Inside a fuel level sender, a rotor carries the sliding contacts and supports the inner end of the arm. Heights (z) are from the housing's back, on the pivot axis.

- Arm: 2.4 mm wire with a flat 0.4 mm deep that faces −x, from z 2.2 to 7.5. It must hold its angle without adjustment.
- Bearing in the housing: 4.7 mm bore, top face at z 4. Side load 18 N in fitting.
- Washer on the wire at z 8.5: its prongs, 4.4 mm across, reach 0.35 mm down.
- Contact spring: 0.15 mm strip, 8.8 mm wide, upper face at z 6.3. Its 1.5 mm holes lie 8.5 and 14.5 mm out along x and 12.9 mm along y.
- Card face at z 4, cover at z 9.5, free radius 22.5 mm but for a 4.5 mm post under the cover, down to z 5.6. At the end of the swing where it comes nearest to the contact spring, its centre lies 9 mm out along x and 18.65 mm along y.
- Friction torque about 3 N·mm, over 68° of swing.
- Wet with petrol and ethanol.
- 100,000 a year.

Low friction in fuel and pegs that can be heat-staked both point to acetal, injection moulded.

The hub's D-bore is 0.05 mm under the wire's diameter. Two crush ribs press the wire onto its flat, so there is no free angle between arm and contacts. A ledge stops on the end of the flat and sets the depth.

Below, a 4.5 mm journal runs in the housing with 0.2 mm of play. The shoulder above it stands 0.35 mm off the bearing, so the rotor cannot bind. A recess on top clears the washer's prongs.

A paddle 2.2 mm thick reaches out over the contact spring's root and stiffens it. Two 1.35 mm pegs pass through the spring and are staked into 2.4 mm heads. The paddle stays within 21.3 mm of the axis, and its outer edge, 14.5 mm out along y, clears the post under the cover by 18.65 − 2.25 − 14.5 = 1.9 mm.

CAD program (CadQuery, mm):

```python
"""Rotor."""

from math import radians, sqrt, tan
import cadquery as cq

BEARING_TOP = 4
CRUSH_RIB_H = 0.15
BORE_D = 2.5
WIRE = 2.4
ARM_END_Z = 2.2
FLAT_L = 5.3
FLAT_DEPTH = 0.4
CARD_Z, CARD_T = 3, 1
HEAD_H = 0.6
COLLECTOR_R, BARS_R = 8.5, 14.5
HUB_D, HUB_TOP, JOURNAL_D, JOURNAL_Z, END_PLAY, HUB_GRIP = 6.5, 8.5, 4.5, 1, 0.35, 0.05
PADDLE_Z, PADDLE_END = 6.3, 14.5
WIPER_PEG_D = 1.35
WIPER_HEAD_D = 2.4
PRONG_D = 4.4
PRONG_H = 0.35
LEAF_T = 0.15
SLOPE = 10
TOE = 1.6
FINGER_W = 1.2
FINGER_PITCH = 1.6
ROOT_END = PADDLE_END - 0.2
TIP_H = 0.4
FINGERS = [r + side * FINGER_PITCH / 2 for r in (COLLECTOR_R, BARS_R) for side in (-1, 1)]
LEAF_X0, LEAF_X1 = FINGERS[0] - FINGER_W / 2, FINGERS[-1] + FINGER_W / 2
ROOT_Z, TOE_Z = PADDLE_Z - LEAF_T / 2, CARD_Z + CARD_T + TIP_H + LEAF_T / 2
KNEE = TOE / 2 + (ROOT_Z - TOE_Z) / tan(radians(SLOPE))
WIPER_PEGS = [(x, 12.9) for x in (COLLECTOR_R, BARS_R)]


def studs(points, z, sense, d, grip, head_d, staked):
    """Pegs that rise from z through a piece of thickness grip, before or after heat staking."""
    spare = 0 if staked else HEAD_H * (head_d / d) ** 2
    pegs = (
        cq.Workplane("XY", origin=(0, 0, z))
        .pushPoints(points)
        .circle(d / 2)
        .extrude(sense * (grip + spare))
    )
    if staked:
        heads = (
            cq.Workplane("XY", origin=(0, 0, z + sense * grip))
            .pushPoints(points)
            .circle(head_d / 2)
            .extrude(sense * HEAD_H)
        )
        pegs = pegs.union(heads)
    return pegs


def drive_bore(ribs):
    """The rotor's D-shaped bore; as moulded it has two crush ribs, which press the arm onto its flat."""
    r = (WIRE - HUB_GRIP) / 2
    flat_x = FLAT_DEPTH - r
    flat_y = sqrt(r**2 - flat_x**2)
    bore = (
        cq.Workplane("XY")
        .moveTo(flat_x, -flat_y)
        .threePointArc((r, 0), (flat_x, flat_y))
        .close()
        .extrude(HUB_TOP)
    )
    if ribs:
        bore = bore.cut(
            cq.Workplane("XY")
            .polarArray(r + CRUSH_RIB_H, -45, 90, 2)
            .circle(2 * CRUSH_RIB_H)
            .extrude(HUB_TOP)
        )
    return bore


fitted = True

shoulder, rim = BEARING_TOP + END_PLAY, LEAF_X1 + PADDLE_END - ROOT_END
outline = [
    (2, -2), (COLLECTOR_R + 1, KNEE - 3), (rim, KNEE - 0.5), (rim, PADDLE_END),
    (LEAF_X0 - 1, PADDLE_END), (-2, 2), (2, -2),
]
paddle = (
    cq.Workplane("XY", origin=(0, 0, PADDLE_Z))
    .placeSketch(cq.Sketch().polygon(outline).vertices().fillet(1))
    .extrude(HUB_TOP - PADDLE_Z)
)
hub = cq.Workplane("XY", origin=(0, 0, shoulder)).circle(HUB_D / 2).extrude(HUB_TOP - shoulder)
journal = (
    cq.Workplane("XY", origin=(0, 0, JOURNAL_Z))
    .circle(JOURNAL_D / 2)
    .extrude(shoulder - JOURNAL_Z)
    .faces("<Z")
    .edges()
    .chamfer(0.2)
)
rotor = hub.union(paddle).union(journal)

# D-bore with a ledge that stops on the end of the arm's flat, and a recess for the retainer's prongs
rotor = (
    rotor.cut(drive_bore(ribs=not fitted))
    .copyWorkplane(cq.Workplane("XY", origin=(0, 0, HUB_TOP)))
    .cboreHole(BORE_D, PRONG_D, PRONG_H + 0.2, depth=HUB_TOP - ARM_END_Z - FLAT_L)
)
rotor = rotor.union(studs(WIPER_PEGS, PADDLE_Z, -1, WIPER_PEG_D, LEAF_T, WIPER_HEAD_D, fitted))

result = rotor
```
